The motor of a hobby servo needs its pinion. Heights are in mm from the motor's mounting face. The steel shaft is 1.5 across and ends at 3.8; a 5 mm boss surrounds it up to 1.2. The driven wheel is acetal with 60 teeth, module 0.25, 20°, shift −0.4, and stands 8.75 away, from 2.2 to 3.2. A fixed ceiling lies at 4.2. The motor is fitted with the pinion already on it, through a 5 mm hole.

It turns at up to 17,200 rpm and passes 2.95 mN·m at stall, with many reversals, and must never slip on the shaft. The ratio is 6 : 1. Expect light grease and 65 °C. 300,000 a year.

Ten teeth of module 0.25 give the ratio, but leave only about 0.28 mm between the tooth roots and the shaft. A plastic ring that thin would creep and lose its grip, so the pinion is brass, C360.

Drawn pinion rod brings the teeth with it. The lathe only faces, chamfers, drills and parts it, and a broach sizes the bore to 1.48 mm, 0.02 mm tight on the shaft.

At 2 mm long, seated from 1.7 to 3.7 mm, it overlaps the wheel by 0.5 mm at each side, so float in either part costs no tooth contact. The tip diameter is 3.2 mm and passes the 5 mm hole easily. A shift of +0.4 thickens the small teeth at their roots. Chamfers of 0.15 mm break the ends and lead the bore onto the shaft.

CAD program (build123d, mm):

```python
"""Pinion. Brass pinion, pressed on the motor's shaft.

Z runs toward the motor: z = 0 is the end 3.7 mm from the motor's mounting face, and z = 2, with the bore's lead-in, the end 1.7 mm from it."""

from math import atan, cos, hypot, pi, radians, sin, sqrt, tan
from build123d import *

DRAFT = 0.5
LEAD_IN = 0.3
STAGES = [(0.25, 20, 10, 60, 0.4, 0.2), (0.3, 25, 11, 52, 0.25, 0.2), (0.45, 25, 10, 32, 0.2, 0.1), (0.55, 25, 10, 30, 0.2, 0.1)]
FLANK_DEPTH, PINION_THINNING = 1.8, 0.03  # in modules, as shift and backlash are; the wheel gives the rest of the backlash
ROOT_RELIEFS = [0.2, 0.06, 0.06, 0.06]  # each pinion's roots are sunk by this, in modules, so that the wheel's tips sweep clear of them, warm too
LEAST_ROLL = 0.08  # a pinion's involute begins at least this far along, in radians; the wheel's tips could first touch this one at 0.015, on the nearly straight run into the root
PINION_TIP_R = [module * (pinion / 2 + 1 + shift) for module, _, pinion, _, shift, _ in STAGES]
PINION_L = 2
PINION_BORE = 1.48
PINION_CHAMFER = 0.15


def lean(height, angle=DRAFT):
    """How far a drafted wall leans over its height."""
    return height * tan(radians(angle))


def polar(radius, angle):
    return radius * cos(angle), radius * sin(angle)


def involute_gear(module, pressure_angle, teeth, shift, thinning, first_tooth, relief=0.0):
    """A spur gear's outline; each root is one full round, tangent to both flanks. One tooth points along first_tooth (degrees)."""
    alpha, pitch = radians(pressure_angle), 2 * pi / teeth
    base, tip = module * teeth / 2 * cos(alpha), module * (teeth / 2 + 1 + shift)
    at_base = (pi / 2 + 2 * shift * tan(alpha) - thinning) / teeth + tan(alpha) - alpha
    first, last = (sqrt(max((r / base) ** 2 - 1, LEAST_ROLL ** 2)) for r in (tip - FLANK_DEPTH * module, tip))
    rolls = [sqrt(first ** 2 + (last ** 2 - first ** 2) * share) for share in (0, 0.08, 0.25, 0.6, 1)]
    flank = [(base * hypot(1, roll), at_base - roll + atan(roll)) for roll in rolls]
    foot = flank[0][0] - relief * module
    flank[0] = (foot, flank[0][1] + first * relief * module / foot)
    gap = pitch / 2 - flank[0][1]
    root = foot * (cos(gap) - sin(gap) * tan((pi / 2 - gap - atan(first)) / 2))
    with BuildSketch() as outline:
        with BuildLine():
            for k in range(teeth):
                middle = radians(first_tooth) + k * pitch
                rising = [polar(r, middle - half) for r, half in flank]
                falling = [polar(r, middle + half) for r, half in reversed(flank)]
                Spline(*rising)
                Line(rising[-1], falling[0])
                Spline(*falling)
                ThreePointArc(falling[-1], polar(root, middle + pitch / 2), polar(foot, middle + pitch / 2 + gap))
        make_face()
    return outline.sketch


def pinion_of(stage):
    """A tooth points along +X, and with an even count one points along -X too."""
    module, pressure_angle, teeth, _, shift, _ = STAGES[stage]
    return involute_gear(module, pressure_angle, teeth, shift, PINION_THINNING, 0, ROOT_RELIEFS[stage])


def seat(diameter, depth, lead_in=LEAD_IN, draft=0.0):
    """The tool for a round seat with a lead-in; its mouth is at z = 0 and it runs along +Z."""
    r = diameter / 2
    with BuildPart() as tool:
        with BuildSketch(Plane.XZ):
            Polygon((0, 0), (r + lead_in, 0), (r, lead_in), (r - lean(depth - lead_in, draft), depth), (0, depth), align=None)
        revolve(axis=Axis.Z)
    return tool.part


with BuildPart() as pinion:
    extrude(pinion_of(0), amount=PINION_L)
    with BuildSketch(Plane.XZ) as blank:
        Rectangle(PINION_TIP_R[0], PINION_L, align=(Align.MIN, Align.MIN))
        chamfer(blank.vertices().group_by(Axis.X)[-1], PINION_CHAMFER)
    revolve(axis=Axis.Z, mode=Mode.INTERSECT)
    with Locations(Location((0, 0, PINION_L), (180, 0, 0))):
        add(seat(PINION_BORE, PINION_L, PINION_CHAMFER), mode=Mode.SUBTRACT)

result = pinion.part
```
